A toy tank carries a contrasting armour plate on top of its left front fender. It is there for looks and must survive picking fingers.

Datum: the fender's flat top, above the front axle, on the toy's middle plane; x to the rear, y to the left.

- The fender has two holes of 2.4 mm, at (4, 52) and (15, 60), open underneath.
- The flat runs from x = -5 to 25 and from y = 42, inboard of which the fender falls away at 45 degrees toward the body, out to y = 65.5, where a bevel starts.
- Inboard, the raised body bounds the plate: y = 38 at x = 0, y = 42.5 at x = 24.
- It should look like bolted, ribbed armour from above.
- It is orange; the fender is white ABS, and our presses mould one colour at a time.
- 100,000 a year.

The second colour makes this a separate moulding, in orange ABS like the fender's own plastic, so that one cement bonds both.

The plate is 1.3 mm thick and fills most of the flat: x from -1 to 24.5 and y from 42.3 to 65, with cut corners. Its edges slope in by 20 degrees, which releases it from the mould and leaves little for a fingernail to catch. The front half of the inboard edge runs straight back at y = 42.3, as far as x = 12.5, which puts the whole edge on the flat. If it ran on in line with the rear half, to a corner at (0, 40), it would overhang the flat by 2 mm, above the fender's inner slope, and a nail could get under it. Three slanted ribs stand 0.7 mm proud, and three stepped knobs of 5 mm stand 2.2 mm proud as bolt heads. The knobs taper upwards and the ribs are low, so the whole top draws in one direction.

Two pegs of 2.34 mm, 2.6 mm long, go into the 2.4 mm holes with 0.06 mm for cement. Two pegs fix both place and angle, so the line needs no jig. Their tips are chamfered to find the holes.

CAD program (build123d, mm):

```python
"""Left fender plate.

The origin lies on the floor under the middle of the front axle, z up; the fender's flat top is at z = 79.8.
Here y runs to the toy's right: the plate is drawn for the right side and mirrored, so it lies at negative y."""

import functools
import math
from build123d import *

DRAFT = 1
GLUE_GAP = 0.06  # what a cemented peg is smaller
LEAD_IN = 0.3
PEG_D = 2.4
RELIEF = 0.7  # height of moulded ornament
FENDER_TOP = 79.8
PLATE = [(0, 40), (24.5, 44.5), (24.5, 59), (19.5, 64.3), (1.5, 65), (-1, 62.5)]
PLATE_INNER_Y = 42.3  # its first corner is cut off here, to stay on the fender's flat, which begins at y = 42
PLATE_T = 1.3
PLATE_KNOBS = [(20, 48), (20, 56.5), (6, 59.5)]
PLATE_RIBS = [(8.5, 45 + 4.3 * k) for k in range(3)]
PLATE_PEGS = [(4, 52), (15, 60)]


def outline(*polygons):
    """A sketch of polygons; a corner with a third number is rounded to that radius."""
    with BuildSketch() as sketch:
        for corners in polygons:
            points = [corner[:2] for corner in corners]
            anticlockwise = sum(a[0] * b[1] - b[0] * a[1] for a, b in zip(points, points[1:] + points[:1])) > 0
            Polygon(*(points if anticlockwise else points[::-1]), align=None)
            for corner in corners:
                if len(corner) > 2:
                    fillet(sketch.vertices().sort_by_distance((*corner[:2], 0))[0], corner[2])
    return sketch.sketch


def slots(length, width, turn, *centres):
    with BuildSketch() as sketch:
        with Locations(*centres):
            SlotOverall(length, width, rotation=turn)
    return sketch.sketch


def across(axis, at):
    """The sketch plane square to an axis: (y, z) across x, (x, z) across y, (x, y) across z."""
    return {"x": Plane.YZ.offset(at), "y": Plane.XZ.offset(-at), "z": Plane.XY.offset(at)}[axis]


def prism(axis, sketch, start, end, draft=0):
    """The sketch, drawn at start, extruded along the axis to end; it narrows on the way by the draft."""
    way = Vector(*(math.copysign(name == axis, end - start) for name in "xyz"))
    faces = [face if face.normal_at().dot(way) > 0 else -face for face in (across(axis, start) * sketch).faces()]
    with BuildPart() as solid:
        extrude(faces, amount=abs(end - start), taper=draft)
    return solid.part


def feature(solid, mode=Mode.ADD, within=None, twin=False):
    """Adds a solid to the piece in hand, or cuts it out: only what lies within another, and with twin on both sides."""
    with BuildPart() as tool:
        add(solid)
        if twin:
            mirror(about=Plane.XZ)
        if within is not None:
            add(within, mode=Mode.INTERSECT)
    add(tool.part, mode=mode)


def pad(axis, sketch, start, end, draft=0, within=None, twin=False):
    feature(prism(axis, sketch, start, end, draft), Mode.ADD, within, twin)


def turned(profile, axis=Axis.Z):
    """A profile revolved about an axis: (r, z) about z, (x, r) about x, (r, y) about y."""
    with BuildPart() as solid:
        revolve((Plane.XZ if axis == Axis.Z else Plane.XY) * outline(profile), axis)
    return solid.part


def rod(axis, d, start, end, *centres, draft=0, lead=0):
    """Round bosses, pegs or holes of diameter d at end, wider toward start by the draft. lead: a chamfer on a peg's end, or if negative a hole's countersunk mouth at start."""
    length, r = abs(end - start), d / 2
    root = r + length * math.tan(math.radians(draft))
    foot = [(root - lead, 0), (root, -lead)] if lead < 0 else [(root, 0)]
    tip = [(r, length - lead), (r - lead, length)] if lead > 0 else [(r, length)]
    plane = across(axis, start)
    way = Vector(*(math.copysign(name == axis, end - start) for name in "xyz"))
    with BuildPart() as solid:
        with Locations(*(Plane(plane.from_local_coords(centre[:2]), plane.x_dir, way).location for centre in centres or [(0, 0)])):
            add(turned([(0, 0), *foot, *tip, (0, length)]))
    return solid.part


def boss(axis, d, start, end, *centres, draft=DRAFT, lead=0, within=None):
    feature(rod(axis, d, start, end, *centres, draft=draft, lead=lead), Mode.ADD, within)


def pegs(axis, start, end, *centres, d=PEG_D, fit=-GLUE_GAP):
    boss(axis, d + fit, start, end, *centres, draft=0, lead=LEAD_IN)


@functools.cache
def fender_plate():
    top = FENDER_TOP + PLATE_T
    with BuildPart() as plate:
        pad("z", outline(PLATE), FENDER_TOP, top, 20)
        split(bisect_by=Plane((0, PLATE_INNER_Y, FENDER_TOP), z_dir=(0, -1, math.tan(math.radians(20)))), keep=Keep.BOTTOM)  # leans in like the other edges
        pad("z", slots(7, 1.8, 10, *PLATE_RIBS), top, top + RELIEF)
        boss("z", 5, top, top + 1.6, *PLATE_KNOBS, draft=8)
        boss("z", 2.2, top + 1.6, top + 2.2, *PLATE_KNOBS, draft=20)
        pegs("z", FENDER_TOP, FENDER_TOP - 2.6, *PLATE_PEGS)
    return plate.part


part = fender_plate()
side = -1

result = part if side > 0 else part.mirror(Plane.XZ)
```
